- Job: one post is the lower pivot of a swinging housing on a food machine; a second stops the housing when it has opened by 90 degrees.
- Both stand on a level 3 mm steel floor with 5.5 mm holes, which is open from below. From the pivot, the stop is 22.1 mm to the right and 12.3 mm to the front.
- The housing's plastic stile stands on the floor. Its blind bore, 10.2 mm across and 21 mm deep, turns on the pivot. Its flat side meets the stop.
- Worst load: 30 N on the open housing's edge puts 440 N sideways on the stop.
- Wiped daily with wet cloths.
- 300 a year.

One piece can serve both places, so I size it for the stop and let the pivot's bore set the diameter: 10 mm, with 0.1 mm of play all round. At 20 mm high it ends 1 mm short of the bore's roof, and the housing rests on the floor, not on the post.

The stile bears along the whole height, so 440 N acts at about 10 mm: 4.4 N m at the foot. An M5 screw from below, drawn to about 4 kN, presses the foot on a ring 9.4 mm across, round the floor's 5.5 mm hole. The foot's edge begins to lift at 4,000 x (9.4² + 5.5²) / (8 x 9.4) = 6,300 N mm, or 6.3 N m, which is 1.4 times the load; friction at 0.15 holds 600 N. The thread is 9 mm deep.

Bright 303 bar is already at size and resists washing. It is faced, tapped and parted off. A 1 mm chamfer on top leads the bore on; the foot has only 0.3 mm, to keep its face wide.

The model, in build123d:

```python
"""Door post."""

from build123d import *

DOOR_POST = (10, 20)
CUT = Mode.SUBTRACT


def outline(points, r=0):
    """A polygon with rounded corners: radius r, or a point's third number."""
    with BuildSketch() as sketch:
        Polygon(*[p[:2] for p in points], align=None)
        for x, y, *own in points:
            if radius := own[0] if own else r:
                fillet(sketch.vertices().sort_by_distance((x, y, 0))[0], radius)
    return sketch.sketch


def turned(*corners):
    """Half section of a round piece about z: (diameter, z) or (diameter, z, chamfer) all the way round."""
    points = [Vector(c[0] / 2, c[1]) for c in corners]
    edge = []
    for k, (p, c) in enumerate(zip(points, corners)):
        edge += [p + (q - p).normalized() * c[2] for q in (points[k - 1], points[(k + 1) % len(points)])] if len(c) > 2 else [p]
    return Plane.XZ * outline([(p.X, p.Y) for p in edge])


def blind(points, d, on, depth):
    """Tapped holes from the plane on, against its normal (along it, if depth is negative), with the core drill's run-out and point below them."""
    core = d - {3: 0.5, 4: 0.7, 5: 0.8, 6: 1, 8: 1.25, 10: 1.5, 12: 1.75}[d]
    deep = abs(depth) + 3 * (d - core)
    tool = turned((0, 0), (d, 0), (d, -abs(depth)), (core, -abs(depth)), (core, -deep), (0, -deep - 0.3 * core))
    for p in points:
        place = on.location * Pos(*p) * Rot(180 * (depth < 0), 0, 0)
        revolve(place * tool, Axis(place), mode=CUT)


d, high = DOOR_POST
with BuildPart() as part:
    revolve(turned((0, 0), (d, 0, 0.3), (d, high, 1), (0, high)))
    blind([(0, 0)], 5, Plane.XY, -9)

result = part.part
```
